The front of a roller pump shows two socket heads that collect dried saline and invite users to undo them. Hide them with a plate on the pump's front face.

From the shaft's axis, x right and y up:
- the heads are 7 mm across, sunk below the face in 8 mm counterbores at (±19, −29);
- M3 threads are available at (±24, −10);
- a push-in rubber plug for a 12 mm hole goes on the axis, over the bearing;
- the pump's lower edge is at y −40;
- the lid's lower edge, when shut, is an arc of 30 mm radius that ends 46° either side of the top, then falls outward at 38°. It can come 0.2 mm lower and lifts by 16.

The plate carries no load beyond a wiping hand. We build 150 pumps a year.

A flat plate is enough, so I laser cut it from 3 mm 5052-H32 and powder coat it. No bend or machining is needed.

The outline starts as a circle of 36.6 mm radius about a point 3 mm under the shaft. From there the far edge of a screw head is 32.2 + 3.5 = 35.7 mm away, and that of its counterbore 32.2 + 4 = 36.2 mm. A circle of 36 mm would hide the heads but leave a sliver of each counterbore open, 0.2 mm wide, where saline still gets in.

At 36.6 mm the plate covers the counterbores by 0.4 mm, of which the screws' play in their holes can take 0.2. The circle's foot is at y −39.6, still inside the pump's edge.

The top is cut to the lid's own shape, at 26.5 mm radius with the same falling flanks. That leaves a steady 3.5 mm gap, which the lid's 0.2 mm of overtravel doesn't close. The two outer corners are rounded to 8 mm for the wiping cloth.

Two 3.4 mm holes take the M3 screws, and a 12 mm hole on the axis takes the plug.

The part in CadQuery (millimetres):

```python
"""Pump shield. It hides the head's screws."""

import math
import cadquery as cq

THREADS = {3: (0.5, 2.5, 3.4, 2.5), 4: (0.7, 3.3, 4.5, 3), 5: (0.8, 4.2, 5.5, 4), 6: (1, 5, 6.6, 5), 8: (1.25, 6.8, 9, 6), 12: (1.75, 10.2, 13.5, 10)}
PUMP_W = 95
PUMP_LOW = 40
LID_R, TRACK_WRAP, TRACK_FLANK, LID_GAP = 30, 46, 38, 3
SHIELD_T = 3
SHIELD_R, SHIELD_Y, SHIELD_SCREWS, PLUG_D = 36.6, -3, [(-24, -10), (24, -10)], 12


def sin(angle):
    return math.sin(math.radians(angle))


def cos(angle):
    return math.cos(math.radians(angle))


def polar(r, angle, about=(0, 0)):
    return about[0] + r * cos(angle), about[1] + r * sin(angle)


def clearance(d):
    return THREADS[d][2]


def pump_gable(r):
    """All that lies under an arc about the rotor and its two falling flanks."""
    shoulder = polar(r, 90 - TRACK_WRAP)
    foot = polar(PUMP_W, -TRACK_FLANK, shoulder)
    return (
        cq.Workplane("XY")
        .moveTo(*shoulder)
        .threePointArc((0, r), (-shoulder[0], shoulder[1]))
        .lineTo(-foot[0], foot[1])
        .lineTo(-foot[0], -2 * PUMP_LOW)
        .lineTo(foot[0], -2 * PUMP_LOW)
        .lineTo(*foot)
        .close()
    )


shield = (
    cq.Workplane("XY")
    .center(0, SHIELD_Y)
    .circle(SHIELD_R)
    .extrude(SHIELD_T)
    .intersect(pump_gable(LID_R - LID_GAP - 0.5).extrude(SHIELD_T))
    .edges("|Z")
    .filter(lambda e: abs(e.Center().x) > SHIELD_R - 5 and e.Center().y > 0)
    .fillet(8)
    .faces(">Z")
    .workplane(origin=(0, 0, SHIELD_T))
    .hole(PLUG_D)
    .pushPoints(SHIELD_SCREWS)
    .hole(clearance(3))
)

result = shield
```
